- Upper deck of a pool cleaning robot; closes the hull and carries what lies above.
- Datum: x from centre, y forward, z up from the floor; L = height above z = 137 − 0.114y.
- Hull: 3 mm lip at L −0.4, half-width 169, y −181 to 174; bosses at L −1.4, (±103, −131), (±133, −100/−10/85).
- Basket 236 × 139 from y −8, hung at L 22.8; duct Ø70 at (0, −63).
- Lid: Ø5 pins at x ±48/±68, y −30, z 181.7, opening 118°, when its tails bear 11 ahead of the pins and 9.8 to 12.1 below; catches at (±9.5, 145).
- Rear cover: screws at L 34, (±86, −38), (±64, −80).
- Handle: 133 wide behind y −144, screws (±58.5, −161); 200 N up.
- Cable plug: Ø16, keyed, at (−102, −96), z 173; the lead's Ø15.6 socket passes the same hole; clamp screws (−116/−88, −96), z 176; 150 N up.
- Button 44 × 12.6, front, z 127.5; its retainer is screwed up from below at (±26.6, 147), z 121.
- Two floats, each on two pins, (±124, −50/−120); hand pocket screws (±69, −124).
- Sun, chlorinated water; 20,000 yearly.

So many neighbours need fixed positions relative to each other that one moulding should carry them all. At this volume that is an ASA injection moulding with 2.5 mm walls, which stands sun and chlorine.

A shoulder lands on the hull's lip, and a tongue reaching 2.2 mm inside it locates the frame and closes the seam. Eight wells bring the screws down to the hull's bosses, so short screws do.

The handle's 200 N enters at two points near the stern. Ribs about 2 mm thick run from its seat to the wells at (±103, −131), the nearest hull screws, so the thin deck doesn't carry that load alone.

The lid's pins drop into saddles that are open at the top, and a stop between them meets the lid at 118°. The cable stands on a raised pad whose keyed hole keeps the plug from turning. Everything draws vertically except the button's hole, which takes one slide.

The model, in CadQuery:

```python
"""Top frame."""

from math import acos, asin, atan2, cos, degrees, hypot, pi, radians, sin, tan
import cadquery as cq

SIDES = (-1, 1)
WALL, HULL_WALL = 2.5, 3
DRAFT = 1
CORNER_R = 1.2
ROOT_R = 0.6
WELL_CORNER_R = 0.3  # round a screw's head
GAP, SNUG = 0.3, 0.1  # between mouldings; in a seam that must be tight
BOSS_R, PILOT_R, CLEAR_R = 4, 1.55, 2.15  # for 3.9 mm thread-forming screws
SMALL_BOSS_R, SMALL_PILOT_R, SMALL_CLEAR_R = 3.1, 1.15, 1.6  # for 2.9 mm screws
TILT, RIM_Z = 6.5, 137
SHELL_BOW = 400
SHELL = [(0, 170.2, -182.2, 175.2, 31.2, 42.2, 46), (13, 158, -168, 167, 30, 45, 40), (25, 140, -149, 154, 24, 54, 28),
         (35, 121, -127, 132, 20, 60, 23), (43.8, 102, -103, 99, 19, 62, 16), (46.5, 86, -88, 77, 19, 59, 5)]
RIM = (0, 169, -181, 174, 30, 41)
SEAM = SHELL[2]
DECK = 22.8
LIP, LAP, LAP_T = -0.4, 2.2, 1.5  # the hull's lip, and the top frame's tongue inside it
TOWER_AT = (103, -131)
TOWERS, WALL_SCREWS = [(s * TOWER_AT[0], TOWER_AT[1]) for s in SIDES], [(s * 133, y) for s in SIDES for y in (-100, -10, 85)]
TOP_SCREWS = TOWERS + WALL_SCREWS
HANDLE_HALF = 66.7
HANDLE_END_Y = -143.7
POCKET_HALF, POCKET_FRONT, POCKET_REAR, POCKET_Z, POCKET_R = 60, -105, -160, 118, 12
BEAD = 4.4
HANDLE_SCREWS, HANDLE_BOSS = [(s * 58.5, -161) for s in SIDES], 4.2
POCKET_SCREWS, POCKET_EAR = [(s * 69, -124) for s in SIDES], -1.3
CABLE_AT = (-102, -96)
RECESS_R = 20
ANCHOR_Z = 173
COLLAR = 3
CLAMP_PITCH = 28
PLUG_R = 8
PLUG_KEY = (4, 9.6)
SOCKET_DROP = 14
COVER_SCREWS = [(s * x, y) for s in SIDES for x, y in ((86, -38), (64, -80))]
COVER_BOSS = 34  # level
HINGE_Y = -30
HINGE_Z = 181.7
HINGE_PIN_R = 2.5
TONGUE = (50, 66)
STOP_AHEAD = 11
STOP_BELOW = (9.8, 12.1)
VENT_R = 1.25
DECK_VENTS = [(s * 80, -134) for s in SIDES]
BUTTON_W = 44
BUTTON_H = 12.6
BUTTON_Z = 127.5
CATCH_X = 9.5
CATCH_Y = 145.5
BARB = 2.5
RETAINER_SCREWS = [(s * 26.6, 147) for s in SIDES]
PUMP_Y = -63
DUCT_R = 33.2
BASKET = (118, -8, 131, 10, 50)  # half width, rear, front, rear corner, front corner, at the rim
FLOAT_PINS, FLOAT_PIN_R = [(124, -50), (124, -120)], 1.9


def polar(r, angle, x=0, y=0):
    return x + r * cos(radians(angle)), y + r * sin(radians(angle))


def height(y, level=0):
    return RIM_Z + level - y * tan(radians(TILT))


def sloping(z, tilt=TILT):
    return cq.Plane((0, 0, z), (1, 0, 0), (0, sin(radians(tilt)), cos(radians(tilt))))


def above(level):
    return cq.Workplane(sloping(RIM_Z + level)).box(900, 900, 300, centered=(True, True, False))


def group(pieces):
    """Several pieces on one stack."""
    return cq.Workplane().newObject([solid for piece in pieces for solid in piece.solids().vals()])


def loft(wires, ruled=False):
    return cq.Workplane(obj=cq.Solid.makeLoft(wires, ruled))


def rod(start, end, r, draft=0):
    """A round pin of radius r at its start, which narrows by the draft."""
    start = cq.Vector(*start)
    way = cq.Vector(*end) - start
    if draft:
        return cq.Workplane(obj=cq.Solid.makeCone(r, r - way.Length * tan(radians(draft)), way.Length, start, way))
    return cq.Workplane(obj=cq.Solid.makeCylinder(r, way.Length, start, way))


def boss(x, y, tip, root, r=BOSS_R):
    return rod((x, y, tip), (x, y, root), r, -0.6)


def pilot(x, y, mouth, end, r=PILOT_R):
    """A screw's cored hole, with its lead-in and draft."""
    depth = end - mouth
    lead = 0.4 if depth > 0 else -0.4
    side = [(0, 0), (r + 0.4, 0), (r, lead), (r - abs(depth) * tan(radians(0.8)), depth), (0, depth)]
    return cq.Workplane("XZ", origin=(x, y, mouth)).polyline(side).close().revolve(360, (0, 0), (0, 1))


def tangents(circles):
    """The outward normal of the straight that leaves each circle, going round anticlockwise."""
    return [degrees(atan2(b[1] - a[1], b[0] - a[0]) - acos((a[2] - b[2]) / hypot(b[0] - a[0], b[1] - a[1])))
            for a, b in zip(circles, circles[1:] + circles[:1])]


def wrap(circles, grow, plane, offset):
    """The outline of arcs and straights round circles (u, v, r), at an offset from the plane."""
    normals, edges = tangents(circles), []

    def spot(c, angle):
        return plane.toWorldCoords((*polar(c[2] + grow, angle, *c[:2]), offset))

    for k, c in enumerate(circles):
        come, leave = normals[k - 1], normals[k]
        turn = (leave - come) % 360
        edges.append(cq.Edge.makeThreePointArc(spot(c, come), spot(c, come + turn / 2), spot(c, leave)))
        edges.append(cq.Edge.makeLine(spot(c, leave), spot(circles[(k + 1) % len(circles)], leave)))
    return cq.Wire.assembleEdges(edges)


def corners(u0, u1, v0, v1, r, far_r=None):
    f = far_r or r
    return [(u0 + r, v0 + r, r), (u1 - r, v0 + r, r), (u1 - f, v1 - f, f), (u0 + f, v1 - f, f)]


def tapered(circles, start, end, grow=0, draft=DRAFT, plane=cq.Plane.XY()):
    """A wrapped outline drawn from one height to another, narrowing by the draft."""
    less = abs(end - start) * tan(radians(draft))
    return loft([wrap(circles, grow, plane, start), wrap(circles, grow - less, plane, end)], True)


def blend(body, piece, r, level=None):
    """Joins a piece to the body and rounds the edges in which they meet, or only those at one level."""
    surface = cq.Compound.makeCompound(piece.faces().vals())
    outline = cq.Compound.makeCompound(piece.edges().vals())

    def meets(edge):
        centre = edge.Center()
        if level is not None and abs(centre.z - height(centre.y, level)) > 0.01:
            return False
        middle = cq.Vertex.makeVertex(*edge.positionAt(0.5).toTuple())
        return surface.distance(middle) < 0.005 < outline.distance(middle)

    return body.union(piece).edges().filter(meets).fillet(r)


def barrel(z, tilt, half, rear, front, rear_r, front_r, bow, grow=0):
    """A plan with straight sides, bowed ends and round corners, on a sloping plane."""
    plane, edges, ends = sloping(z, tilt), [], []
    half, bow = half + grow, bow + grow
    for way, y, r in ((-1, rear, rear_r + grow), (1, front, front_r + grow)):
        y = y / cos(radians(tilt)) + way * grow
        a = asin((half - r) / (bow - r))
        centre, mid = y - way * (bow - (bow - r) * cos(a)), (a + pi / 2) / 2
        right = [(half, centre), (half - r + r * sin(mid), centre + way * r * cos(mid)), (bow * sin(a), y - way * bow * (1 - cos(a)))]
        points = [(way * u, v) for u, v in right] + [(0, y)] + [(-way * u, v) for u, v in right[::-1]]
        ends.append([plane.toWorldCoords(p) for p in points])
    for points, following in zip(ends, ends[::-1]):
        edges += [cq.Edge.makeThreePointArc(*points[k:k + 3]) for k in (0, 2, 4)] + [cq.Edge.makeLine(points[-1], following[0])]
    return cq.Wire.assembleEdges(edges)


def shell(grow=0):
    """The body of the top: frame, covers and handle are cut from it."""
    return loft([barrel(RIM_Z + level + grow * cos(radians(slope)), TILT, *plan, SHELL_BOW, grow * sin(radians(slope)))
                 for level, *plan, slope in SHELL])


def upright(row, low, high, grow=0, draft=0):
    """The plan of one of the shell's rows, drawn straight up between two levels and widening by the draft."""
    return loft([barrel(RIM_Z + level, TILT, *row[1:6], SHELL_BOW, grow + (level - low) * tan(radians(draft))) for level in (low, high)], True)


def trough(grow, y0=-200, y1=-140):
    """The pocket's U, drawn along y."""
    x, z = POCKET_HALF - POCKET_R, POCKET_Z + POCKET_R
    lean = 100 * tan(radians(DRAFT))
    return tapered([(-x, z, POCKET_R), (x, z, POCKET_R), (x + lean, z + 100, POCKET_R), (-x - lean, z + 100, POCKET_R)], -y0, -y1, grow, 0, cq.Plane.XZ())


def hand_hole(grow=0):
    """The opening ahead of the handle, which widens upward."""
    plan = (POCKET_HALF + 0.6, POCKET_REAR, POCKET_FRONT, 11, 11, SHELL_BOW)
    return loft([barrel(z, 0, *plan, grow + (z - 160) * tan(radians(DRAFT))) for z in (140, 210)], True)


def handle_seat(grow=0):
    return tapered(corners(-HANDLE_HALF, HANDLE_HALF, -220, HANDLE_END_Y, 1), 145, 200, grow, -DRAFT)


def basket_plan():
    half, rear, front, rear_r, front_r = BASKET
    return corners(-half, half, rear, front, rear_r, front_r)


CLAMP_SCREWS = [(CABLE_AT[0] + s * CLAMP_PITCH / 2, CABLE_AT[1]) for s in SIDES]
BUTTON_TOP, BUTTON_BOTTOM = BUTTON_Z + BUTTON_H / 2, BUTTON_Z - BUTTON_H / 2
CLAMP_BOSS_Z = ANCHOR_Z - 4.5


def handle_rib(side, half):
    """The plan of the rib that carries the handle's load from the curb to a rear hull screw."""
    return [(side * (HANDLE_HALF + 1), HANDLE_END_Y - 2, half), (side * (TOWER_AT[0] - 4.8), TOWER_AT[1] - 2, half)]


def button_plan():
    x = (BUTTON_W - BUTTON_H) / 2
    return [(-x, BUTTON_Z, BUTTON_H / 2), (x, BUTTON_Z, BUTTON_H / 2)]


def button_hole():
    return tapered(button_plan(), -157, -242, -0.05, -0.6, cq.Plane.XZ())


def plug_body(grow=0):
    """What lies under the collar of the cable's plug, with the key that keeps it from turning."""
    width, reach = PLUG_KEY
    key = cq.Workplane(origin=(0, 0, -4)).box(width + 2 * grow, reach + grow, 4, centered=(True, False, False))
    return rod((0, 0, 0), (0, 0, -SOCKET_DROP), PLUG_R + grow).union(key)


under = DECK - WALL
frame = (
    shell().intersect(upright(RIM, -1, 60))
    .cut(upright(SEAM, DECK, 60, 0.25, 3))
    .cut(shell(-WALL).cut(above(under)))
)

# a shoulder that lands on the hull's lip, and a tongue inside the lip that locates the frame and closes the seam
lap = (
    upright(RIM, LIP, 8, -1.2)
    .intersect(shell(-WALL / 2).union(upright(RIM, -1, 0.5, -1.1)))
    .union(upright(RIM, LIP - LAP, LIP, -HULL_WALL - 2 * GAP, 7.7))
    .cut(upright(RIM, -3, 9, -HULL_WALL - GAP - LAP_T, -DRAFT))
    .cut(trough(BEAD + GAP))
)
frame = frame.union(lap)

# curb round the hand hole, and the bridge that carries the handle
inside = shell(-WALL / 2).intersect(above(0))
curb = hand_hole(WALL - 0.2).union(handle_seat(WALL - 0.2)).cut(above(under + 1)).intersect(inside)
frame = blend(frame, curb, CORNER_R, under)
frame = frame.cut(handle_seat().cut(upright(RIM, -5, WALL, -6.2))).cut(hand_hole())
for x, y in HANDLE_SCREWS:
    z = height(y, HANDLE_BOSS)
    frame = (
        frame.union(boss(x, y, z, z - 3, 4.4))
        .cut(boss(x, y, z - 1.8, z - 6, 3))
        .cut(rod((x, y, z), (x, y, z - 2), SMALL_CLEAR_R))
    )

# openings for the basket, the duct and the lid's catches
frame = frame.cut(tapered(basket_plan(), 130, 175, 0.5, -DRAFT))
frame = frame.cut(rod((0, PUMP_Y, 150), (0, PUMP_Y, 180), DUCT_R + 2.1))
for x in (-CATCH_X, CATCH_X):  # curbs on which the shut lid closes the catches' holes
    catch_curb = tapered(corners(x - 6, x + 6, CATCH_Y - BARB - 2.5, 153, 2), 135, 155, 0.2)
    frame = frame.union(catch_curb.intersect(above(under + 1)).intersect(shell(-WALL - SNUG)))
for x in (-CATCH_X, CATCH_X):
    frame = frame.cut(tapered(corners(x - 4.2, x + 4.2, CATCH_Y - BARB - 0.7, 152.6, 1), 135, 155, -0.05, -0.6))

# screw wells, and the ribs from the handle's seat to the rear ones
wells = [(x, y, height(y, LIP - 1)) for x, y in TOP_SCREWS]
frame = blend(frame, group([rod((x, y, z), (x, y, z + 30), 6.2, -DRAFT).cut(above(under + 1)) for x, y, z in wells]), CORNER_R)
for s in SIDES:
    frame = frame.union(tapered(handle_rib(s, 0.8), 150, 180, 0, -0.6).intersect(inside).cut(above(under + 1)))
for x, y, z in wells:
    well = rod((x, y, z + WALL), (x, y, z + 30), 4.1, -DRAFT).faces("<Z").edges().fillet(WELL_CORNER_R)
    frame = frame.cut(well).cut(rod((x, y, z), (x, y, z + WALL), CLEAR_R))

# bosses above the deck for the rear cover
frame = blend(frame, group([boss(x, y, height(y, COVER_BOSS), height(y, under + 1)) for x, y in COVER_SCREWS]), ROOT_R)
for x, y in COVER_SCREWS:
    frame = frame.cut(pilot(x, y, height(y, COVER_BOSS), height(y, under + 1.8)))

# saddles for the lid's pins, with the stop for its tails between them
stop, top = HINGE_Y + STOP_AHEAD, HINGE_Z + 1.8
saddle = [(stop + 3.7, 150), (stop + 3.4, HINGE_Z - STOP_BELOW[0]), (HINGE_Y + 5, top), (HINGE_Y - 8, top), (HINGE_Y - 18, HINGE_Z - 6), (HINGE_Y - 42, HINGE_Z - 11), (HINGE_Y - 43, 150)]
for s in SIDES:
    x0, x1 = sorted(s * x for x in (TONGUE[0] - 2.1, TONGUE[1] + 2.1))
    side = (
        cq.Workplane("YZ", origin=(x0 - 5, 0, 0))
        .polyline(saddle).close()
        .extrude(x1 - x0 + 10)
        .intersect(above(under + 1))
    )
    frame = blend(frame, group([side.intersect(tapered(corners(x - 1.5, x + 1.5, -90, 0, 1), top, 150, 0, -0.6)) for x in (x0, x1)]), ROOT_R)
    frame = frame.union(
        tapered(corners(x0 - 0.8, x1 + 0.8, stop, stop + 3.3, 0.5), HINGE_Z - STOP_BELOW[0], 150, 0, -0.6)
        .intersect(above(under + 1))
    )
    frame = frame.cut(tapered([(HINGE_Y, HINGE_Z, HINGE_PIN_R + 0.15), (HINGE_Y, HINGE_Z + 5, HINGE_PIN_R + 0.4)], x0 - 3, x1 + 3, 0, 0, cq.Plane.YZ()))
for x, y in DECK_VENTS:
    frame = frame.cut(rod((x, y, height(y, under - 1)), (x, y, height(y, DECK + 1)), VENT_R))

# pad that anchors the cable, with bosses for the clamp and a keyed hole that the lead's socket passes
frame = frame.union(boss(*CABLE_AT, ANCHOR_Z, 160, RECESS_R - 2).intersect(above(under + 1)))
frame = frame.cut(boss(*CABLE_AT, ANCHOR_Z - WALL, 160, RECESS_R - 4.3))
frame = frame.union(group([boss(x, y, tip, ANCHOR_Z - 1, SMALL_BOSS_R) for x, y in CLAMP_SCREWS for tip in (ANCHOR_Z + COLLAR, CLAMP_BOSS_Z)]))
for x, y in CLAMP_SCREWS:
    frame = frame.cut(pilot(x, y, ANCHOR_Z + COLLAR, CLAMP_BOSS_Z, SMALL_PILOT_R))
frame = frame.cut(plug_body(0.2).translate((*CABLE_AT, ANCHOR_Z)))

# bosses under the deck for the pocket and the button's retainer, and pins for the floats
for x, y, z in [(x, y, height(y, POCKET_EAR)) for x, y in POCKET_SCREWS] + [(x, y, BUTTON_BOTTOM - 0.2) for x, y in RETAINER_SCREWS]:
    frame = blend(frame, boss(x, y, z, z + 30).cut(above(under + 1)), ROOT_R)
    frame = frame.cut(pilot(x, y, z, height(y, under)))
frame = frame.union(group([boss(s * x, y, height(y, 4), height(y, under + 1), FLOAT_PIN_R) for s in SIDES for x, y in FLOAT_PINS]))

# the button's hole and the rib that holds the button down
frame = frame.cut(button_hole())
frame = frame.union(tapered(corners(-0.9, 0.9, 137, 155, 0.5), BUTTON_TOP + 0.2, 145, 0, -0.6).cut(above(under + 1)))

result = frame
```
